Cover the pivot screw on each side of a pool cleaner's handle. The cap should look finished, go on by hand in assembly and stay on in use.

Measure from the outer face of the screw's washer, z outward. The washer is fixed to the hull, 28 mm across and 1.5 mm thick, with a screw head 8 mm across and 3.5 mm high on it. Round it turns the handle's hub: a disc 44 mm across with its face at z = 4.9 and a 32 mm well whose floor is at z = -3.6. In the well a collar of the hub, 26 mm across, stands up to z = -2 behind the washer. The hub can float 0.5 mm either way and must not rub hard on the cap. Keep below z = 10 and inside the hub's outline.

It sees sun, chlorinated water and knocks from the pool wall. We need 40,000 a year.

Only the washer stands still, so the cap snaps onto its edge and the hub turns behind it. Acetal gives the legs the spring they need. It must be a black, UV-stabilised grade, as plain acetal chalks and cracks in the sun.

A skirt fits round the washer and bears on its outer face. Two flat legs pass its edge, and the edge clicks 0.5 mm deep into a window in each. With legs 1.24 mm thick at the root, bent over 7.1 mm, the strain is 1.5 x 1.24 x 0.5 / 7.1² = 1.8%, which acetal takes for a snap made once. Two small slides in the mould form the windows.

The windows' lower edges lie at z = -1.7, which leaves 1.7 mm between them and the skirt for the 1.5 mm washer. With exactly 1.5 mm, one that is slightly thick wouldn't click in. The cap can lift by the 0.2 mm of play, and its top then stands at z = 8.8.

The plate's underside is at z = 5.4 and the legs end at z = -3.1. The hub reaches both just as it meets the washer, so it can touch the cap but not push it off.

The visible part is a shield 3.2 mm high with sloping sides and a ridge toward its point. The round back has a 16.5 mm radius and the point reaches 22 mm, so it stays inside the hub's outline.

The model, in build123d:

```python
"""Hub cap. A shield with a ridge that points along x; it sits on the hub's washer, whose edge snaps into the windows of two legs.
Here z = 0 is the plate's underside, 5.4 mm out from the washer's outer face."""

import math
from build123d import *

DRAFT = 1.0
HUB_OUT = 195
HUB_PLAY = 0.5
SPIGOT_END = 188.6
CAP_BORE = 32
CAP_CATCH = 0.5
HUB_WASHER_D = 28
HUB_WASHER_T = 1.5
BOTH = (-1, 1)


def tan(degrees):
    return math.tan(math.radians(degrees))


def side_plane(y):
    """A sketch plane at y on which x and z read as in the product; its normal is -y."""
    return Plane.XZ.offset(-y)


def cut(*solids):
    add(list(solids), mode=Mode.SUBTRACT)


def box(x0, x1, y0, y1, z0, z1):
    with BuildPart() as p:
        with Locations(((x0 + x1) / 2, (y0 + y1) / 2, (z0 + z1) / 2)):
            Box(abs(x1 - x0), abs(y1 - y0), abs(z1 - z0))
    return p.solid()


def pad(tip, root, w, h, r=0, draft=DRAFT, across=(1, 0, 0)):
    """A rib, pad or pocket: w (along across) by h at its tip, corners r, and wider toward its root by the draft."""
    way = Vector(tip) - Vector(root)
    grow = way.length * tan(draft)
    with BuildPart() as p:
        with BuildSketch():
            if r:
                RectangleRounded(w + 2 * grow, h + 2 * grow, r + grow)
            else:
                Rectangle(w + 2 * grow, h + 2 * grow)
        extrude(amount=way.length, taper=draft)
    return Plane(root, x_dir=across, z_dir=way) * p.solid()


def prism(points, y0, y1):
    """An outline in x and z, from y0 to y1."""
    with BuildPart() as p:
        with BuildSketch(side_plane(y0)):
            Polygon(*points, align=None)
        extrude(amount=y1 - y0, dir=(0, 1, 0))
    return p.solid()


def turned(points, about="y", at=(0, 0, 0)):
    """A body of revolution from its half section, given as (radius, length along the axis)."""
    with BuildPart() as p:
        with BuildSketch(Plane.XY if about == "y" else Plane.XZ):
            Polygon(*points, align=None)
        revolve(axis=Axis.Y if about == "y" else Axis.Z)
    return Pos(at) * p.solid()


def cap_windows():
    """They reach 0.2 past each face of the washer, so that a slightly thick one clicks in too."""
    under = SPIGOT_END - HUB_OUT - HUB_PLAY
    return [box(-4, 4, s * (HUB_WASHER_D / 2 - 1), s * 2 * CAP_BORE, under - 0.2, under + HUB_WASHER_T + 0.2) for s in BOTH]


r, point = CAP_BORE / 2 + 0.5, 22
with BuildPart() as p:
    with BuildSketch() as shield:
        with BuildLine():
            back = CenterArc((0, 0), r, 65, 230)
            TangentArc(back @ 0, (point, 0), tangent=-(back % 0))
            TangentArc(back @ 1, (point, 0), tangent=back % 1)
        make_face()
        fillet(shield.vertices().sort_by(Axis.X)[-1], 2)
    extrude(amount=1.1)
    extrude(p.faces().sort_by(Axis.Z)[-1], amount=2.2, taper=35)
    cut(*[Rot(0, 0, 90) * prism([(0, 3.2), (s * 2 * r, 0.4), (s * 2 * r, 5), (0, 5)], -2 * r, 2 * r) for s in BOTH])
    rim, under = HUB_WASHER_D / 2, SPIGOT_END - HUB_OUT - HUB_PLAY
    over, leg = under + HUB_WASHER_T, rim - CAP_CATCH
    add(turned([(rim - 0.7, 0), (rim - 0.6, over), (rim + 0.05, over), (rim + 0.3, under), (rim + 1.4, under), (rim + 1.55, 0)], "z"))
    cut(pad((0, 0, 0), (0, 0, under - 1), 14, 2 * CAP_BORE))
    section = [(leg - 0.1, 0.5), (leg, under - 0.5), (leg + 0.7, under - 1.6), (leg + 1.05, under - 1.6), (leg + 1.15, 0.5)]
    add([Rot(0, 0, s * 90) * (prism(section, -9, 9) & pad((leg, 0, under - 2), (leg, 0, 1), 6, 10.4)) for s in BOTH])
    cut(*cap_windows())

result = p.part
```
